We need the gold breastplate of a 0.55 kg toy robot, 100,000 a year. Heights are from the floor, depths ahead of the torso's seam.

- It lies on a curved black chest that stands 34 mm ahead at 210 up, 42.2 at 234 and 30 at 252. Below the chest it meets the waist, which stands 32.3 mm ahead at 203 up.
- Three sensor tubes, 8.4 mm across, pass through it at 234 up, on the centreline and 10 mm either side, and end 46 ahead.
- A round button collar, 16 mm across, is centred 214.6 up and ends 40.4 ahead.
- The chest has two cups, 4.6 mm across, 25.4 either side at 237 up. Their floors are 31 ahead. Screws of 2.3 mm come from inside and reach 5.4 mm past the floors.
- Turning shoulders begin 41.7 mm from the centreline. There they sweep 15.6 mm round an axis on the seam, 245 up, and further out they sweep more.

It should look like muscled armour, show no screws, and survive drops from 850 mm indoors.

A sculpted show face at this volume means injection moulding. I choose ABS, sprayed gold, since metallic pigment would show flow lines round the four openings.

The skin is 1.7 mm thick and follows the chest with a 0.15 mm gap. Muscles, ovals and brows are raised on it, and the thick places behind the pectorals and lower corners are cored out, so they don't sink. Everything is drawn straight forward: the outline tapers by 0.75° and the plate stops 16.8 mm ahead of the seam, clear of the shoulders' 15.6 mm sweep.

The groove round each oval is only 0.6 mm deep. If it went down to the skin, which the pectoral's hollow has already thinned from behind, only about 0.6 mm would be left at the oval's lower inner edge, right beside the screw boss. That is too weak for the drops. A groove 0.6 mm deep leaves 1.7 of the pectoral's 2.3 mm.

The sensor holes are 8.5 mm, which leaves 1.5 mm webs at 10 mm pitch. The collar's hole is about 16.5 mm at the front.

Two 4.4 mm bosses enter the cups and locate the plate. Their 1.8 mm pilots are 6 mm deep, longer than the 5.4 mm that the screws reach, and stay blind behind the show face.

CAD program (build123d, mm):

```python
"""Chest plate."""

import functools
import math
from build123d import *

WALL = 1.8  # hollows and boss roots stay at least this far under the raised faces
LEAN = math.tan(math.radians(1.5))  # draft of sculpted faces
TAPER = math.tan(math.radians(0.75))  # draft of bosses, ribs and bores
PILOT_D = 1.8
PILOT_L = 7
SHORT_PILOT = 6
BOSS_D = 4.4
WAIST = {
    "front": (
        (178, 31, 28.2, 17, 19.5, 27.5, 8.5, 32.3, 32.8),
        (190, 31.4, 28.2, 19, 19, 29, 9, 32.4, 32.9),
        (199, 31, 27.8, 21, 18, 30, 9, 31.6, 32.1),
        (216, 30.6, 27.6, 24, 18, 31.4, 9, 33.6, 34.1),
    ),
    "back": (
        (178, 31, 28.8, 13.5, 23, 22.5, 9, 25.5, 26),
        (190, 31.4, 28.6, 14, 23, 23, 9, 26, 26.5),
        (199, 31, 28.6, 14, 23, 23.5, 9, 26.5, 27),
        (210.6, 30.6, 28, 14, 23, 23.5, 9, 26.5, 27),
    ),
}
WAIST_BOWS = (0.03, 0.03, 0.02, "h")
CHEST = {
    "front": ((199.5, 32.4, 26), (210, 37.5, 34), (221, 41, 39.2), (234, 41.3, 42.2), (245, 41.3, 39), (252, 41.3, 30), (257, 40.5, 19.5)),
    "back": (
        (199.5, 32.4, 30, 10, 22, 23, 25),
        (210, 37.5, 36.4, 14, 27, 27, 30),
        (221, 41, 40.4, 20, 30, 29.6, 32),
        (234, 41.3, 40.6, 20, 30, 30, 32.6),
        (245, 41.3, 40.4, 17, 30, 28, 31),
        (252, 41.3, 40, 13, 30, 22, 25),
        (257, 40.5, 39, 9, 29, 15, 17),
    ),
}
CHEST_BOWS = {"front": ("O",), "back": (0.01, 0.08, "h")}
CHEST_PLATE = [
    (0, 210.6), (5.6, 205.4), (9, 202.2), (18, 210.4), (24, 218), (26, 220.8), (30, 220.8), (33, 218), (36.6, 219.6), (39.4, 223.4), (41.8, 231),
    (41.8, 255.6), (31.8, 253.8), (23, 256.6), (18, 252.2), (11, 253.4), (6.5, 252.8), (3, 250), (0, 250),
]
PLATE_T, PLATE_EDGE = 1.7, -16.8
PLATE_TOP_CUTS = (  # blunt the edge on the shoulders and under the chin
    ((34.4, -22.8, 262), (34.4, -22.8, 253.5), (35.4, -10, 240), (36.6, 5, 240), (36.6, 5, 262)),
    ((17.4, -28.6, 262), (17.4, -28.6, 251.4), (18, -20, 244), (18, -20, 262)),
)
PLATE_CUT = [(5, 262), (PLATE_EDGE, 262), (PLATE_EDGE, 236), (-23, 230), (-27.6, 220), (-28, 196), (5, 196)]
PECTORALS = ((215, 43, 41.4), (226, 44, 45), (234, 44.4, 46), (240, 44.4, 44.7), (246.6, 44.4, 40.8), (252, 44.2, 35.2), (259, 43.6, 26))  # rows as for the chest
PECTORAL_EDGE = [(0, 224), (11.6, 223.2), (18, 221.6, "arc"), (23.4, 218.8), (31, 226), (37.6, 232.6), (46, 240), (46, 258), (0, 258)]
PECTORAL_HOLLOW = [(17, 225), (23.4, 222), (35.6, 234), (37, 243), (30, 249.6), (22, 249.6), (17, 240)]  # cored from behind
CLEAVAGE = ((4.6, -42, 240), (4.4, -47, 232), (7.4, -47, 234.4), (19.6, -42, 246.4), (14, -33, 248), (22.4, -30, 258), (17.4, -20, 258), (14, -50, 258))  # the bevelled valley between them
PLATE_LOBE = ((26, -22.8, 225), 15.6)  # centre and radius of each rounded lower corner
LOBE_HOLLOW = [(29, 222.8), (31, 222.8), (33.6, 220.4), (37.2, 224), (37.6, 228), (34, 228)]
PLATE_BOSS = ((23, -26.4, 234.8), 16.8)  # centre and radius of each oval boss
BOSS_OVAL, BOSS_GROOVE = [(25.2, 246), (23.1, 241.4, "arc"), (23.5, 236.8), (25.7, 234.2, "arc"), (29, 233.3), (32.6, 233.5, "arc"), (36.4, 234.4), (33.2, 242.8, "arc")], 1
GROOVE_DEPTH = 0.6  # of the groove round each oval, below the pectoral's face; 1.7 stays over the hollow
BOSS_BROW, BROW_RISE = [  # the crescent over it
    (24, 245.3), (23.6, 247.1), (28, 247.5, "arc"), (32.4, 246.4), (35.1, 244.6, "arc"), (37.1, 242), (37.9, 238, "arc"), (37.8, 233), (35.8, 233), (32.6, 242.2, "arc"),
], 1.4
BROW_HOOD = (  # the facets behind the crescent
    (26, -38.6, 246.8), (32.2, -36.8, 246), (36.7, -34.6, 241.9), (37.3, -36, 234), (35.8, -32, 249), (40, -29.6, 244.4),
    (41.4, -19, 246.6), (37.4, -23.6, 251.4), (39, -25, 234), (26, -31, 250), (30, -22, 240),
)
PLATE_TAIL = (
    (8.6, -37.4, 203.8), (3, -39.6, 208.6), (16.2, -38.8, 211), (21.4, -39.4, 218.6), (19, -40.8, 224), (3, -42.4, 224),
    (9.2, -35, 200.8), (19, -35.4, 209.6), (25, -36.6, 218.6), (9.2, -29, 200.8), (19, -29, 209.6), (25, -29, 218.6), (2, -29, 207), (2, -37, 207), (3, -29, 224),
)
PLATE_TAB = ((11, -43.6, 224.6), (10, -43.2, 217.6), (6, -42.6, 213.4), (12.6, -38, 224.6), (11.6, -38, 217), (6.6, -38, 212))
PLATE_SCREWS, PLATE_SEAT = (25.4, 237), -31
SENSOR_Z = 234
SENSOR_PITCH = 10
SENSOR_D = 8.2
BUTTON_Z = 214.6
BUTTON_COLLAR_D = 16
ACROSS = {  # where (station, v, w) lie in a piece
    "limb": lambda s, v, w: (w, v, s),
    "foot": lambda s, v, w: (w, s, v),
    "front": lambda s, v, w: (v, -w, s),
    "pod": lambda s, v, w: (v, -w, s),
    "ridge": lambda s, v, w: (s, -w, v),
}


def corners(row, symmetric):
    """The outline of a row as (v, w). A row reads: station, rim, v, w, v, w, ..., rim; a symmetric one ends with the height at v = 0."""
    points = [(row[1], 0), *zip(row[2:-1:2], row[3:-1:2])]
    if symmetric:
        return [*((-v, w) for v, w in points), (0, row[-1]), *points[::-1]]
    return [*points, (row[-1], 0)]


@functools.cache
def slopes(rows, k, ruled):
    """The slope of each size at both ends of the stretch that follows row k."""
    def rate(i, j):
        i = min(max(i, 0), len(rows) - 2)
        return (rows[i + 1][j] - rows[i][j]) / (rows[i + 1][0] - rows[i][0])

    def slope(i, j):
        p, q = rate(i - 1, j), rate(i, j)
        return rate(k, j) if ruled else 2 * p * q / (p + q) if p * q > 0 else 0

    return [(slope(k, j), slope(k + 1, j)) for j in range(1, len(rows[0]))]


def between(rows, s, ruled):
    """The row at station s, on curves through the given rows that never overshoot them."""
    s = min(max(s, rows[0][0]), rows[-1][0])
    k = max(i for i in range(len(rows) - 1) if rows[i][0] <= s)
    h = rows[k + 1][0] - rows[k][0]
    t = (s - rows[k][0]) / h
    a, b, c, d = (1 + 2 * t) * (1 - t) ** 2, t * (1 - t) ** 2 * h, t * t * (3 - 2 * t), t * t * (t - 1) * h
    return [s, *(a * p + b * m + c * q + d * n for p, q, (m, n) in zip(rows[k][1:], rows[k + 1][1:], slopes(rows, k, ruled)))]


def handles(p, q, bow):
    """Bezier handles of the side from p to q: a number bows it by that share of its length, "o" is a quarter ellipse, "O" a fuller one, "h" ends level, "v" starts upright."""
    low, high = sorted((p, q), key=lambda point: point[1])
    if bow in ("o", "O"):
        full = 0.55 if bow == "o" else 0.8
        return [(a + full * (low[0] - a), b + full * (high[1] - b)) for a, b in (p, q)]
    if bow == "h":
        return [((p[0] + q[0]) / 2, high[1])]
    if bow == "v":
        return [(low[0], (p[1] + q[1]) / 2)]
    v = (p[0] + q[0]) / 2 - 2 * bow * (q[1] - p[1])
    return [(min(max(v, p[0]), q[0]), (p[1] + q[1]) / 2 + 2 * bow * (q[0] - p[0]))] if bow else []


@functools.cache
def body(rows, bows, across, wall=0.0, ruled=False):
    """Half a sculpted body with its draft; with a wall, the room inside it (a negative wall grows it). It reaches a little past its seam."""
    symmetric = across == "front"
    bows = bows + bows[::-1] if symmetric else bows
    first, last = rows[0][0], rows[-1][0]

    @functools.cache
    def extents(s):
        points = corners(between(rows, s, ruled), symmetric)
        return -points[0][0], points[-1][0], max(w for _, w in points)

    def walled(s):
        reach = [(u, abs(wall) * math.cos(a)) for a in (k * math.pi / 24 for k in range(-12, 13)) if first - 1e-6 <= (u := s + wall * math.sin(a)) <= last + 1e-6]
        return [min(e - d for e, d in side) if wall > 0 else max(e + d for e, d in side) for side in zip(*([(e, d) for e in extents(u)] for u, d in reach))]

    inset = wall if wall > 0 else 0.8 * wall
    fine = [(s, *walled(s)) for s in (first + inset + (last - first - 2 * inset) * k / 160 for k in range(161))]
    fine = [(s, a, b, c) for s, a, b, c in fine if a + b > 1.5 and c > 0.8]
    run = [0]
    for a, b in zip(fine, fine[1:]):
        run.append(run[-1] + math.hypot(b[0] - a[0], max(abs(v - u) for u, v in zip(a[1:], b[1:]))))
    count = min(max(round(run[-1] / 4), 9), 26)
    stations = [fine[min(range(len(run)), key=lambda i: abs(run[i] - run[-1] * k / count))][0] for k in range(count + 1)]
    if ruled:
        stations = [fine[0][0], *(row[0] for row in rows if fine[0][0] + 0.5 < row[0] < fine[-1][0] - 0.5), fine[-1][0]]
    sections, middle, under = [], (first + last) / 2, 0.3 + 0.1 * (wall + 4)
    for s in stations:
        points, (a0, b0, c0), (a, b, c) = corners(between(rows, s, ruled), symmetric), extents(s), walled(s)
        steep = min(math.hypot(1, max(abs(u - v) for u, v in zip(extents(s - 1)[:2], extents(s + 1)[:2])) / 2), 2.5)

        def spot(v, w):
            w = w * c / c0 if w > 0 else -under
            lean = min(steep * LEAN, 0.3 * (a + b) / c) * w
            v = -a + lean + (v + a0) / (a0 + b0) * (a + b - 2 * lean)
            return ACROSS[across](s - (s - middle) * 2 * LEAN * w / (last - first), v, w)

        sides = [[spot(*point) for point in (p, *handles(p, q, bow), q)] for p, q, bow in zip(points, points[1:], bows)]
        sections.append(Wire([*(Edge.make_bezier(*side) for side in sides), Edge.make_bezier(sides[-1][-1], sides[0][0])]))
    return Solid.make_loft(sections, ruled)


def spot_on(axis, at, level):
    """The point at a level along "x" or "y"; at is (y, z) or (x, z)."""
    return Vector(level, *at) if axis == "x" else Vector(at[0], level, at[1])


def inset_by(outline, distance):
    """A polygon moved inward."""
    area = sum(p[0] * q[1] - q[0] * p[1] for p, q in zip(outline, [*outline[1:], outline[0]]))
    moved = []
    for o, p, q in zip([outline[-1], *outline], outline, [*outline[1:], outline[0]]):
        m, n = (Vector(a[1] - b[1], b[0] - a[0]).normalized() for a, b in ((o, p), (p, q)))
        step = (m + n) * (math.copysign(1, area) * distance / (1 + m.dot(n)))
        moved.append((p[0] + step.X, p[1] + step.Y))
    return moved


def prism(axis, outline, start, end, draft=0.0):
    """A polygon drawn from start to end along "x" or "y", narrowing by draft (a slope)."""
    ends = (outline, start), (inset_by(outline, draft * abs(end - start)), end)
    wires = [Wire.make_polygon([spot_on(axis, p, level) for p in points]) for points, level in ends]
    if not draft:
        return Solid.extrude(Face(wires[0]), spot_on(axis, (0, 0), end - start))
    with BuildPart() as drawn:
        near, far = ([spot_on(axis, p, level) for p in points] for points, level in ends)
        walls = [Face(Wire.make_polygon([near[k - 1], near[k], far[k], far[k - 1]])) for k in range(len(near))]
        add(Solid(Shell([*walls, *map(Face, wires)])).fix())
    return drawn.part.solid()


def outlined(outline, place):
    """A closed wire; a corner given as (u, v, "arc") is the middle of an arc between its neighbours."""
    points, edges = [place(*p[:2]) for p in outline], []
    for k, p in enumerate(outline):
        after = (k + 1) % len(outline)
        if len(p) == 3:
            edges.append(Edge.make_three_point_arc(points[k - 1], points[k], points[after]))
        elif len(outline[after]) == 2:
            edges.append(Edge.make_line(points[k], points[after]))
    return Wire(edges)


def spread(outline, distance):
    """An outline with arcs, moved outward."""
    return [(*p, *old[2:]) for p, old in zip(inset_by(outline, -distance), outline)]


def rounded(axis, outline, start, end, draft=0.0):
    """An outline with arcs, drawn from start to end, straight or narrowing by its draft."""
    near = outlined(outline, lambda *p: spot_on(axis, p, start))
    if draft:
        return Solid.make_loft([near, outlined(spread(outline, -draft * abs(end - start)), lambda *p: spot_on(axis, p, end))], ruled=True)
    return Solid.extrude(Face(near), spot_on(axis, (0, 0), end - start))


def both(outline):
    """An outline and its mirror image about u = 0, as one."""
    return [*outline, *((-p[0], *p[1:]) for p in outline[::-1] if p[0])]


def turned(axis, at, profile):
    """A round solid about "x", "y" or "z" through at; the profile is (diameter, level), and (diameter, level, "arc") is the middle of an arc."""
    place = (lambda d, level: Vector(*polar(at, d / 2, 135), level)) if axis == "z" else (lambda d, level: spot_on(axis, (at[0] + d / 2, at[1]), level))
    outline = [*([(0, profile[0][1])] if profile[0][0] else []), *profile, *([(0, profile[-1][1])] if profile[-1][0] else [])]
    return Solid.revolve(Face(outlined(outline, place)), 360, Axis(place(0, 0), place(0, 1) - place(0, 0)))


def rod(axis, at, start, end, d):
    return turned(axis, at, [(d, start), (d, end)])


def post(axis, at, tip, root, d):
    """A drafted post, or the pin that cores a hole: d at its tip, wider toward its root."""
    return turned(axis, at, [(d, tip), (d + 2 * TAPER * abs(root - tip), root)])


def ball(centre, radius):
    return Solid.make_sphere(radius, Plane(centre, (0, 1, 0), (0, 0, 1)))


def gem(*points):
    """The faceted solid round some points."""
    with BuildPart() as cut_stone:
        ConvexPolyhedron(points)
    return cut_stone.part.solid()


def paired(*points):
    """Points with their mirror images about x = 0."""
    return [*points, *((-x, y, z) for x, y, z in points if x)]


def common(shape, tool):
    return Compound(shape.intersect(tool).solids())


def panel(grown, axis, *outlines):
    """Raised armour: what of a grown body lies within outlines, seen along the mould's pull."""
    start, end = (-3, 60) if axis == "x" else (3, -60)
    return common(grown, Compound([rounded(axis, outline, start, end) for outline in outlines]))


def pilot(axis, at, face, way, deep=PILOT_L):
    """The pilot hole of a tapping screw, with its lead-in, from a face into a boss that lies that way."""
    return turned(axis, at, [(PILOT_D + 0.6, face - way), (PILOT_D + 0.6, face), (PILOT_D, face + 0.4 * way), (PILOT_D - 2 * TAPER * deep, face + deep * way)])


def polar(centre, radius, degrees):
    return centre[0] + radius * math.cos(math.radians(degrees)), centre[1] + radius * math.sin(math.radians(degrees))


def chest(half="front", wall=0.0):
    return body(CHEST[half], CHEST_BOWS[half], "front", wall)


def waist(half, wall=0.0):
    return body(WAIST[half], WAIST_BOWS, "front", wall)


def pairs(at):
    return [at, (-at[0], at[1])]


def plate_cuts(grow=0.0):
    """What is cut off behind the chest plate."""
    return [prism("x", inset_by(PLATE_CUT, -grow), -60, 60), *(gem(*paired(*((x + grow, y - grow, z) for x, y, z in cut))) for cut in PLATE_TOP_CUTS)]


def pectorals(wall=0.0):
    return body(PECTORALS, CHEST_BOWS["front"], "front", wall)


def left_and_right(*parts):
    return [shape for part in parts for shape in (part, part.mirror(Plane.YZ))]


def plate_hollows():
    """The pockets behind the chest plate's thick places."""
    centre, radius = PLATE_LOBE
    return left_and_right(common(pectorals(WALL + 0.5), prism("y", PECTORAL_HOLLOW, -20, -50, TAPER)), common(ball(centre, radius - WALL), prism("y", LOBE_HOLLOW, centre[1] - 1, -40, TAPER)))


centre, radius = PLATE_BOSS
with BuildPart() as muscles:
    add(panel(pectorals(), "y", both(PECTORAL_EDGE)))
    add(gem(*paired(*CLEAVAGE)), mode=Mode.SUBTRACT)
    add(left_and_right(gem(*BROW_HOOD)))
    add(left_and_right(rounded("y", spread(BOSS_OVAL, BOSS_GROOVE - 0.3), centre[1] + 2, -50, -TAPER).cut(pectorals(GROOVE_DEPTH))), mode=Mode.SUBTRACT)
    add(left_and_right(common(ball(centre, radius + BROW_RISE), rounded("y", BOSS_BROW, centre[1], -46, TAPER))))
    add(left_and_right(common(ball(centre, radius), rounded("y", BOSS_OVAL, centre[1] - 1, -46, TAPER))))
with BuildPart() as plate:
    add(chest(wall=-PLATE_T - 0.15))
    for relief in (muscles.part, left_and_right(ball(*PLATE_LOBE)), left_and_right(gem(*PLATE_TAIL)), gem(*paired(*PLATE_TAB))):
        add(relief)
    add(prism("y", both(CHEST_PLATE), -14, -50, TAPER), mode=Mode.INTERSECT)
    for under in (chest(wall=-0.15), waist("front", -0.15), *plate_cuts(), *plate_hollows()):
        add(under, mode=Mode.SUBTRACT)
    add([common(post("y", at, PLATE_SEAT, -46, BOSS_D), pectorals(WALL)) for at in pairs(PLATE_SCREWS)])
    holes = [rod("y", (k * SENSOR_PITCH, SENSOR_Z), -36, -50, SENSOR_D + 0.3) for k in (-1, 0, 1)] + [pilot("y", at, PLATE_SEAT, -1, SHORT_PILOT) for at in pairs(PLATE_SCREWS)]
    add([*holes, post("y", (0, BUTTON_Z), -50, -25, BUTTON_COLLAR_D + 0.3)], mode=Mode.SUBTRACT)

result = plate.part
```
